The elbow of a robot arm, carried 870 mm from the shoulder, holds four motors and turns the forearm; 100 a year, grease inside, splashes outside. From the elbow axis, with x along the forearm, y toward the lower arm and z up, it takes a reducer at y 50 (spigot 200, eight M10 on 228), its 206 mm long motor at x −120, y 2 (spigot 110, four M8 on 145), a 72 × 8 seal at y 7 to 15, the forearm's reducer at x 168, z 170 (spigot 160, twelve M8 on 178), three motors at x 86, 66 mm from that reducer's centre at 45°, 135° and 225° from y (spigot 80, four M6 on 100), and a 21 × 5 shaft bearing at x 94. It bears 2,940 N m; the lower arm sweeps past at y 112, except round one stop buffer seated at (182, 132, 105), and covers and fittings follow the housing.

Two reducers and four motors have to keep their distances in one body, which points to a casting. Its mass hangs 870 mm from the shoulder, so it is aluminium A356; iron would weigh 2.7 times as much. At 100 a year it is sand cast with two cores, a large one for the rooms and a small one under the stop lug, which overhangs the front by about 50 mm. It is milled from six sides.

The upper box is 214 mm wide with side walls of about 11 mm. It ends at y 107, which leaves 5 mm to the lower arm. Its rear is open and sloped, so that the three motors go in from behind onto one cross wall; their pinions work on the other side, in machined pockets.

Below, a second box runs out to y −216 round the elbow motor, with an open side for a cover. A wall near the mid-plane carries that motor and the seal.

The stop lug stands in the sector that the lower arm doesn't sweep, so one buffer ends the motion both ways. Left as cast, its boss would be 54 mm wide under the 50 mm buffer, and the boss's edge would strike the lower arm once the buffer is squeezed by about 1 mm. So the boss is milled down to 44 mm over the 10 mm below the buffer's seat, which lets the buffer yield by 6 mm. Motor seats have O-ring recesses, and threaded holes let grease in and out. Nine screw threads also open into the grease, outside the O-rings: two of the elbow motor's, one at each of the other three motors, the cable clamp's, and three of the forearm reducer's, whose drilled ends break into the pinion pockets. Their screws are therefore set with a thread lock that seals.

The model, in build123d:

```python
"""Elbow housing."""

import math
from collections import namedtuple
from functools import cache
from build123d import *

J4_Z = 170
X, Y, Z = Vector(1, 0, 0), Vector(0, 1, 0), Vector(0, 0, 1)
STOCK = 3  # machining allowance on castings
DRAFT = math.tan(math.radians(1.5))
UNDER = 0.01  # a small gear's bore under its size; the keyed gears are shrunk on warm
WIDE_PLAY = 0.02  # a seat over 100 is milled round, to the middle of H7
FACE_RECESS = (1.6, 3)
LEAD_IN = 0.6
PITCH = {3: 0.5, 4: 0.7, 5: 0.8, 6: 1, 8: 1.25, 10: 1.5, 12: 1.75, 16: 2, 20: 2.5}
POINT = math.tan(math.radians(20))  # a 140 degree drill point
BEARINGS = {"6001": (12, 28, 8), "6002": (15, 32, 9), "6801": (12, 21, 5), "6802": (15, 24, 5), "6807": (35, 47, 7), "6908": (40, 62, 12)}
KEY = 5
STOP_SPIGOT = (30, 6)
Motor = namedtuple("Motor", "side corner body cap cap_d spigot pcd m flange shaft reach key")
ELBOW_MOTOR = Motor(130, 166, 170, 36, 80, 110, 145, 8, 13, 24, 34, 8)
WRIST_MOTOR = Motor(90, 113, 148, 28, 56, 80, 100, 6, 9, 14, 64, 5)
Reducer = namedtuple("Reducer", "d case length spigot step pcd n m out_d out_pcd out_n out_m sleeve bore reach key ratio recess", defaults=(None,))
J2_REDUCER = Reducer(347, 68, 80, 284, 15, 316, 24, 12, 240, 180, 12, 16, 56, 32, 15, 10, 118.5)
J3_REDUCER = Reducer(250, 56, 65, 200, 11, 228, 8, 10, 180, 144, 9, 12, 80, 60, 32, 8, 36.75)
J4_REDUCER = Reducer(196, 47, 54, 160, 12, 178, 12, 8, 160, 144, 12, 8, 60, 44, 33, 6, 41, (55, 7))
J2_BOLT_ANGLES = sorted({22.5 + 45 * k + 10 * j for k in range(8) for j in (-1, 0, 1)} - {57.5, 67.5, 212.5})
Gear = namedtuple("Gear", "module teeth width bore key")
J3_PINION = Gear(2, 30, 18, ELBOW_MOTOR.shaft - UNDER, ELBOW_MOTOR.key)
J3_CENTRE_GEAR = Gear(2, 90, 17, J3_REDUCER.sleeve, J3_REDUCER.key)
WRIST_PINION = Gear(2, 22, 14, WRIST_MOTOR.shaft - UNDER, WRIST_MOTOR.key)
J6_PINION = Gear(2, 26, 14, WRIST_MOTOR.shaft - UNDER, WRIST_MOTOR.key)
J4_WHEEL = Gear(2, 44, 14, J4_REDUCER.sleeve, J4_REDUCER.key)
J6_WHEEL = Gear(2, 40, 14, 14 - UNDER, KEY)


def polar(r, angle, centre=(0, 0)):
    return centre[0] + r * math.cos(math.radians(angle)), centre[1] + r * math.sin(math.radians(angle))


def ring(pcd, n, start=None):
    return [polar(pcd / 2, (180 / n if start is None else start) + 360 * k / n) for k in range(n)]


def grid(us, vs):
    return [(u, v) for u in us for v in vs]


def flipped(points):
    return [(u, -v) for u, v in points]


def rect(u0, u1, v0, v1):
    return [(u0, v0), (u1, v0), (u1, v1), (u0, v1)]


def square(size):
    return rect(-size / 2, size / 2, -size / 2, size / 2)


def level(z):
    """Sketch plane with (x, y)."""
    return Plane.XY.offset(z)


def side(y):
    """Sketch plane with (x, z), facing -y."""
    return Plane.XZ.offset(-y)


def across(x):
    """Sketch plane with (y, z), facing +x."""
    return Plane.YZ.offset(x)


def over(plane):
    return Plane(plane.origin, plane.x_dir, -plane.z_dir)


def axis(at, way):
    return Plane(Vector(at), z_dir=way)


def on(plane, points):
    return [plane.from_local_coords((p[0], p[1], 0)) for p in points]


def inset(points, by):
    """An anticlockwise polygon with its sides moved in, all alike or each by its own amount."""
    lines, out = [], []
    for k, (a, b) in enumerate(zip(points, points[1:] + points[:1])):
        length = math.dist(a[:2], b[:2])
        nx, ny = (a[1] - b[1]) / length, (b[0] - a[0]) / length
        lines.append((nx, ny, nx * a[0] + ny * a[1] + (by[k] if isinstance(by, list) else by)))
    for (a, b, c), (d, e, f) in zip(lines[-1:] + lines, lines):
        out.append(((c * e - b * f) / (a * e - b * d), (a * f - c * d) / (a * e - b * d)))
    return out


def closed(arcs):
    """A face from corners, each one point or the three of an arc, joined by lines."""
    edges = []
    for arc, after in zip(arcs, arcs[1:] + arcs[:1]):
        if len(arc) == 3:
            edges.append(Edge.make_three_point_arc(*arc))
        if (Vector(arc[-1]) - Vector(after[0])).length > 1e-6:
            edges.append(Edge.make_line(arc[-1], after[0]))
    return Face(Wire(edges))


def outline(points, r=0):
    """A polygon with corners of radius r; a third number gives a corner its own."""
    arcs = []
    for before, here, after in zip(points[-1:] + points, points, points[1:] + points[:1]):
        p, radius = Vector(here[:2]), here[2] if len(here) > 2 else r
        if radius:
            a, b = (Vector(before[:2]) - p).normalized(), (Vector(after[:2]) - p).normalized()
            half = math.acos(a.dot(b)) / 2
            run = radius / math.tan(half)
            arcs.append((p + a * run, p + (a + b).normalized() * (radius / math.sin(half) - radius), p + b * run))
        else:
            arcs.append((p,))
    return closed(arcs)


def belt(circles, less=0):
    """The outline that runs anticlockwise round circles (u, v, radius); a negative radius is a hollow."""
    circles, ways, arcs = [(u, v, r - less) for u, v, r in circles], [], []
    for a, b in zip(circles, circles[1:] + circles[:1]):
        ways.append(math.degrees(math.atan2(b[1] - a[1], b[0] - a[0]) - math.acos((a[2] - b[2]) / math.dist(a[:2], b[:2]))))
    for c, first, last in zip(circles, ways[-1:] + ways, ways):
        turn = (last - first) % 360 - 360 * (c[2] < 0)
        arcs.append([polar(c[2], first + turn * t, c) for t in (0, 0.5, 1)])
    return closed(arcs)


def disc(d, centre=(0, 0)):
    return Face(Wire.make_circle(d / 2, Plane((*centre, 0))))


CUT = Mode.SUBTRACT


def pad(plane, sketch, amount, mode=Mode.ADD):
    extrude(plane * sketch, amount=abs(amount), dir=plane.z_dir * math.copysign(1, amount), mode=mode)


def block(x0, x1, y0, y1, z0, z1, r=0, mode=Mode.ADD):
    pad(level(z0), outline(rect(x0, x1, y0, y1), r), z1 - z0, mode)


def rod(plane, d, z0, z1, mode=Mode.ADD, at=((0, 0),)):
    extrude([plane.offset(z0) * disc(d, p) for p in at], amount=z1 - z0, dir=plane.z_dir, mode=mode)


def spin(plane, profile, mode=Mode.ADD):
    """Revolves (radius, height) points about the plane's normal."""
    revolve(plane * (Plane.XZ * outline(profile)), Axis(plane.origin, plane.z_dir), mode=mode)


def skin(sections, mode=Mode.ADD):
    """Lofts straight from one (plane, sketch) to the next."""
    loft([plane * sketch for plane, sketch in sections], ruled=True, mode=mode)


def ridge(plane):
    """Drafts an end face both ways from the parting; the plane's x runs along the pull."""
    for way in (-1, 1):
        split(bisect_by=axis(plane.origin, plane.z_dir + plane.x_dir * way * math.tan(math.radians(1))), keep=Keep.BOTTOM)


Cut = namedtuple("Cut", "kind way at d depth above core pitch", defaults=(0, 0, 0))


def drilled(plane, at, d, depth):
    return Cut("drill", plane.z_dir, on(plane, at), d, depth + 1)


def tapped(plane, at, m, depth, through=False, pitch=None):
    pitch = pitch or PITCH[m]
    return Cut("tap", plane.z_dir, on(plane, at), m, depth + 2 * pitch * through, pitch=pitch)


def tapped_left(y, at, m, depth, through=False):
    """Threads in a face that looks toward +y, at side-view (x, z) places."""
    return tapped(side(y), at, m, depth, through)._replace(way=Y)


def sunk(plane, at, d, depth, above=0, core=0):
    """Counterbore or spot face; above is the metal over the plane, core the hole that is already there."""
    return Cut("sink", plane.z_dir, on(plane, at), d, depth, above, core)


def bored(plane, d, depth, core=0, at=((0, 0),)):
    """A seat with a lead-in."""
    return Cut("bore", plane.z_dir, on(plane, at), d + WIDE_PLAY * (d > 100), depth, 0, core)


def sealed_seat(plane, d, depth, core):
    """A spigot's seat, with a recess at its mouth in which the flange squeezes an O-ring by a fifth."""
    return [Cut("seat", plane.z_dir, [plane.origin], d + WIDE_PLAY * (d > 100), depth, 0, core), sunk(plane, [(0, 0)], d + 2 * FACE_RECESS[1], FACE_RECESS[0], 0, d)]


def grease_way(plane, depth):
    return [tapped(plane, [(0, 0)], 8, 13), drilled(plane, [(0, 0)], 5, depth)]


def stop_seats(plane, at, depth):
    """Recess and thread for a buffer."""
    return [sunk(plane, at, *STOP_SPIGOT), tapped(plane.offset(-STOP_SPIGOT[1]), at, 16, depth)]


def faced(plane, d, core=0, above=STOCK):
    return Cut("face", plane.z_dir, [plane.origin], d, 0, above, core)


def milled(way, corners, cutter, above, depth=0):
    """A convex flat or pocket whose corners keep the cutter's radius."""
    return Cut("flat", way, corners, cutter, depth, above)


def tap_drill(cut):
    """Diameter and depth of the hole under a thread."""
    return round(cut.d - cut.pitch + 0.001, 1), cut.depth + 2 * cut.pitch


def cutter_shapes(cut):
    r, deep, plane = cut.d / 2, -cut.depth, axis(cut.at[0], cut.way)
    if cut.kind in ("flat", "slot"):
        flat = [tuple(plane.to_local_coords(p))[:2] for p in cut.at]
        sketch = outline(flat, r) if cut.kind == "flat" else belt([(*p, r) for p in flat])
        return [Solid.extrude(plane.offset(deep) * sketch, cut.way * (cut.depth + cut.above + 0.5))]
    top = cut.above + 0.5 * bool(cut.above)
    profile = [(0, top), (r, top), (r, deep), (0, deep)]
    if cut.kind == "drill":
        profile[-1] = (0, deep - r * POINT)
    elif cut.kind == "ream":
        profile[-1:] = [(r - 0.1, deep), (r - 0.1, deep - 1), (0, deep - 1 - (r - 0.1) * POINT)]
    elif cut.kind == "tap":
        d, depth = tap_drill(cut)
        profile[-1:] = [(d / 2, deep), (d / 2, -depth), (0, -depth - d / 2 * POINT)]
    elif cut.kind == "bore":
        profile[1:2] = [(r + LEAD_IN, 0), (r, -LEAD_IN)]
    elif cut.kind in ("back", "bite"):  # a disc cutter works behind a flange, all round it or at some places
        profile = rect(cut.core / 2, r, 0, cut.above)
    tool = Solid.revolve(Plane.XZ * outline(profile), 360, Axis.Z)
    return [axis(p, cut.way).location * tool for p in cut.at]


def machine(cuts):
    for cut in cuts:
        add(cutter_shapes(cut), mode=CUT)


def cast(body, rooms):
    add(body)
    for room in rooms:
        add(room, mode=CUT)


def case_bolts(unit):
    if unit is J2_REDUCER:
        return [polar(unit.pcd / 2, a) for a in J2_BOLT_ANGLES]
    return ring(unit.pcd, unit.n)


def motor_bolts(motor):
    return ring(motor.pcd, 4)


BULKHEAD_D = 12
BULKHEAD_PITCH = 1
Pipe = namedtuple("Pipe", "d bore length flange pcd")
J3_PIPE = Pipe(55, 48, 112, 92, 76)


def centres(a, b):
    return a.module * (a.teeth + b.teeth) / 2


CHEEK_LEFT = 35
ARM_OUT_Y = CHEEK_LEFT + J2_REDUCER.length
ELBOW_HALF, ELBOW_TOP, ELBOW_ROOM = 107, 292, 96
ELBOW_SIDE = [(-300, 58), (150, 58), (150, 268), (90, ELBOW_TOP), (-300, ELBOW_TOP)]
ELBOW_BACK = Plane((-92, 0, ELBOW_TOP), -Y, (-234, 0, 166))
ELBOW_BACK_SCREWS = grid((-101, 101), (-55, -150, -245))
MOTOR_BOX = [(-144, -112), (116, -68), (122, -2), (-84, 110), (-198, 106), (-260, 48), (-221, -78)]
MOTOR_BOX_FLARE = [-24, -6, -6, -6, -6, -6, -14]
MOTOR_BOX_Y = -216
MOTOR_COVER_SCREWS = inset(MOTOR_BOX, 9) + [(-58, -88), (28, -74), (48, 28), (-20, 65)]
J3_SEAT = Plane((0, ARM_OUT_Y - J3_REDUCER.length, 0), -X, Y)
J3_MOTOR = Plane((-centres(J3_PINION, J3_CENTRE_GEAR), 2, 0), X, Y)
J3_WALL = (3, 16)
J3_SEAL = (J3_PIPE.d, 72, 8)
J4_SEAT = Plane((168, 0, J4_Z), Y, X)
WRIST_MOTOR_X, GEAR_ROOM_X = 86, 100
WRIST_MOTORS = {joint: Plane((WRIST_MOTOR_X, *polar(centres(WRIST_PINION, J4_WHEEL), angle, (0, J4_Z))), way, X)
                for joint, angle, way in (("J4", 45, -Z), ("J5", 135, -Y), ("J6", 225, Y))}
SHAFT_SEAT = Plane((GEAR_ROOM_X - 1, 0, J4_Z), Y, X)
ELBOW_PORTS = across(119)
TOOL_SOCKET, AIR_PORT, SOCKET_PITCH = (-150, -36), (-105, -36), 1.5  # the socket has M16 x 1.5
ELBOW_CLAMP = (30, -40)
VALVE_SEAT, VALVE_SCREWS = Plane((15, -40, ELBOW_TOP - 3)), [(-55, 0), (55, 0)]
ELBOW_BOX_SCREWS = grid((-60, 120), (150, 245))
BOX_SEAT_Y = 1 - ELBOW_HALF
ELBOW_NIPPLES = [axis((125, ELBOW_HALF - 10, 215), Y), axis((-142, 46, 0), Y)]
ELBOW_PLUGS = [axis((125, ELBOW_HALF, 125), Y), axis((0, 28, -131), -Z)]  # the old grease of J4 and J3 leaves here
ELBOW_PLUG_CUTS = [cut for at, depth in zip(ELBOW_PLUGS, (50, 36)) for cut in grease_way(at, depth)]
J3_STOP, J3_STOP_Y = polar(210, 30), 132  # one buffer stands in the sector that the lower arm doesn't sweep, and ends both ways
J3_STOP_LUG = [(128, 118, 36), (*J3_STOP, 40)]
J3_STOP_NECK = (44, 10)  # width and depth to which the boss is milled under the buffer, so that this yields by 6 before the lower arm meets the boss
ELBOW_SPARE_HOLES = [(-58, 200), (-140, 132), (-190, 92)]
GEAR_GAP = 2.5  # round the gears, to machined walls
PINION_POCKETS = {"J4": WRIST_PINION, "J5": WRIST_PINION, "J6": J6_PINION}


def gear_pocket(gear):
    return gear.module * (gear.teeth + 2) + 2 * GEAR_GAP


# Nine of these threads open into the grease outside the O-rings; their screws are set with a thread lock that seals.
ELBOW_CUTS = [
    milled(-Y, on(side(MOTOR_BOX_Y), rect(-285, 145, -135, 135)), 50, STOCK), tapped(side(MOTOR_BOX_Y), MOTOR_COVER_SCREWS, 6, 13),
    milled(-Y, on(J3_MOTOR, square(ELBOW_MOTOR.side + 6)), 50, STOCK), *sealed_seat(over(J3_MOTOR), ELBOW_MOTOR.spigot, 7, 64), tapped(over(J3_MOTOR), motor_bolts(ELBOW_MOTOR), 8, 18, True),
    sunk(side(J3_WALL[0] + 1), [ELBOW_CLAMP], 22, 0, 2), tapped(side(J3_WALL[0] + 1), [ELBOW_CLAMP], 6, 14.5, True),
    milled(-Y, on(side(BOX_SEAT_Y), rect(-110, 185, 119, 305)), 50, 1), tapped(side(BOX_SEAT_Y), ELBOW_BOX_SCREWS, 6, 10, True),
    faced(J3_SEAT, J3_REDUCER.d + 8, 180), bored(J3_SEAT, J3_REDUCER.spigot, J3_REDUCER.step + 1, 186), tapped(J3_SEAT, case_bolts(J3_REDUCER), 10, 22),
    sunk(axis((0, J3_WALL[1] - 1, 0), Y), [(0, 0)], gear_pocket(J3_CENTRE_GEAR), 0, 23, 56), bored(axis((0, J3_WALL[1] - 1, 0), Y), J3_SEAL[1], J3_SEAL[2], 56),
    *(c for at in ELBOW_NIPPLES for c in (sunk(at, [(0, 0)], 18, 0, 10), tapped(at, [(0, 0)], 8, 11, True), drilled(at, [(0, 0)], 5, 26))),
    faced(J4_SEAT, J4_REDUCER.d + 8, 140, STOCK + 1), bored(J4_SEAT, J4_REDUCER.spigot, J4_REDUCER.step + 1, 146), tapped(J4_SEAT, case_bolts(J4_REDUCER), 8, 14),
    milled(ELBOW_BACK.z_dir, on(ELBOW_BACK, rect(-135, 135, -310, 30)), 50, STOCK + 3), tapped(ELBOW_BACK, ELBOW_BACK_SCREWS, 5, 12),
    *(c for seat in WRIST_MOTORS.values() for c in (milled(-X, on(seat, square(WRIST_MOTOR.side + 6)), 50, STOCK),
      *sealed_seat(over(seat), WRIST_MOTOR.spigot, 6, 44), tapped(over(seat), motor_bolts(WRIST_MOTOR), 6, 14.5, True))),
    *(sunk(over(WRIST_MOTORS[joint]), [(0, 0)], gear_pocket(gear), WRIST_MOTOR.reach + 2, 0, 44) for joint, gear in PINION_POCKETS.items()),
    sunk(over(J3_MOTOR), [(0, 0)], gear_pocket(J3_PINION) + 2, ELBOW_MOTOR.reach + GEAR_GAP, 0, 60),
    faced(axis((J3_STOP[0], J3_STOP_Y, J3_STOP[1]), Y), 60),
    Cut("back", Y, [Vector(J3_STOP[0], J3_STOP_Y - J3_STOP_NECK[1], J3_STOP[1])], 64, 0, J3_STOP_NECK[1] + STOCK, J3_STOP_NECK[0]),
    *stop_seats(over(side(J3_STOP_Y)), flipped([J3_STOP]), 27.5), tapped_left(ELBOW_HALF, ELBOW_SPARE_HOLES, 6, 6),
    sunk(SHAFT_SEAT, [(0, 0)], gear_pocket(J6_WHEEL), 0, STOCK), sunk(SHAFT_SEAT, [(0, 0)], 17, BEARINGS["6801"][2] + 2), bored(SHAFT_SEAT, *BEARINGS["6801"][1:], 17),
    sunk(ELBOW_PORTS, [TOOL_SOCKET, AIR_PORT], 26, 0, 8), tapped(ELBOW_PORTS, [TOOL_SOCKET], 16, 15, True, SOCKET_PITCH), tapped(ELBOW_PORTS, [AIR_PORT], BULKHEAD_D, 16, True, BULKHEAD_PITCH),
    milled(Z, on(VALVE_SEAT, rect(-90, 90, -35, 64)), 50, 8), tapped(VALVE_SEAT, VALVE_SCREWS, 5, 10, True)]


def j3_stop_lug():
    with BuildPart() as p:
        skin([(side(y), belt(J3_STOP_LUG, y * DRAFT)) for y in (0, ELBOW_HALF - 1)])
    return p.part


@cache
def elbow_housing_body():
    with BuildPart() as top:
        skin([(side(y), outline(inset(ELBOW_SIDE, less), 14)) for y, less in
              ((-ELBOW_HALF, [4, 10, 20, 20, 4]), (20 - ELBOW_HALF, 2.3), (0, 0), (ELBOW_HALF - 20, 2.3), (ELBOW_HALF, [4, 10, 20, 20, 4]))])
        ridge(ELBOW_BACK.offset(STOCK + 1))
        spin(J3_SEAT, [(0, -4), (130, -4), (133, 70), (0, 70)], CUT)  # room for the J3 reducer
    with BuildPart() as lug:
        add(j3_stop_lug())
        spin(axis((J3_STOP[0], 0, J3_STOP[1]), Y), [(0, ELBOW_HALF - 4), (36, ELBOW_HALF - 4), (26, J3_STOP_Y + STOCK), (0, J3_STOP_Y + STOCK)])
        rod(J4_SEAT, J4_REDUCER.d + 10, STOCK, 80, CUT)
        block(J4_SEAT.origin.X + STOCK, 250, 0, 62, 60, 160, mode=CUT)
    with BuildPart() as p:
        add(top.part)
        wide = inset(MOTOR_BOX, MOTOR_BOX_FLARE)
        skin([(side(MOTOR_BOX_Y - STOCK), outline(MOTOR_BOX, 14)), (side(0), outline(wide, 18)), (side(18), outline(inset(wide, 9), 14))])
        spin(axis((0, 0, 0), Y), [(0, -70), (96, -70), (132, 0), (128, J3_SEAT.origin.Y + STOCK), (0, J3_SEAT.origin.Y + STOCK)])
        spin(J3_MOTOR, [(0, 0), (56, 0), (46, 46, 8), (0, 46)])  # over the J3 pinion
        spin(J4_SEAT, [(0, -75), (90, -70), (104, -45), (100, STOCK + 2), (0, STOCK + 2)])
        ridge(J4_SEAT.offset(STOCK + 1))
        add(lug.part)
        skin([(side(12), outline(rect(-174, -160, 14, 68), 3)), (side(84), outline(rect(-172, -162, 56, 68), 3))])  # a web under the motors' room
    return p.part


@cache
def elbow_housing_room():
    with BuildPart() as motors:
        pad(across(WRIST_MOTOR_X - STOCK), outline(rect(-ELBOW_ROOM, ELBOW_ROOM, 72, ELBOW_TOP - 13), 22), -380)
        split(bisect_by=ELBOW_BACK.offset(STOCK + 2), keep=Keep.BOTTOM)
        rod(side(J3_WALL[0]), 286, -120, 0, CUT)
        skin([(side(MOTOR_BOX_Y + 20), outline(inset(MOTOR_BOX, 9), 12)), (side(J3_WALL[0]), outline(inset(inset(MOTOR_BOX, MOTOR_BOX_FLARE), 12), 12))])
        pad(side(MOTOR_BOX_Y - STOCK), outline(inset(MOTOR_BOX, 17), 12), -30)
        pad(side(J3_WALL[0]), outline(rect(-85, -6, 45, 105), 6), J3_WALL[0] + ELBOW_ROOM - 0.5)
        pad(J3_MOTOR.offset(-STOCK), outline(square(ELBOW_MOTOR.side + 2), 24), 10, CUT)
    with BuildPart() as p:
        add(motors.part)
        spin(axis((0, 0, 0), Y), [(0, 0), (31, 0), (31, J3_WALL[1] + 2), (96, J3_WALL[1] + 2, 1), (97, J3_SEAT.origin.Y + STOCK), (0, J3_SEAT.origin.Y + STOCK)])
        rod(J3_MOTOR, 65, -10, ELBOW_MOTOR.reach + GEAR_GAP)
        spin(J4_SEAT, [(0, GEAR_ROOM_X - J4_SEAT.origin.X), (75, GEAR_ROOM_X - J4_SEAT.origin.X, 6), (77, STOCK + 2), (0, STOCK + 2)])
        for seat in WRIST_MOTORS.values():
            spin(seat, [(0, -10), (24, -10), (24, 63, 2), (0, 63)])
    return p.part


with BuildPart() as p:
    cast(elbow_housing_body(), [elbow_housing_room()])
    machine(ELBOW_CUTS + ELBOW_PLUG_CUTS)

result = p.part
```
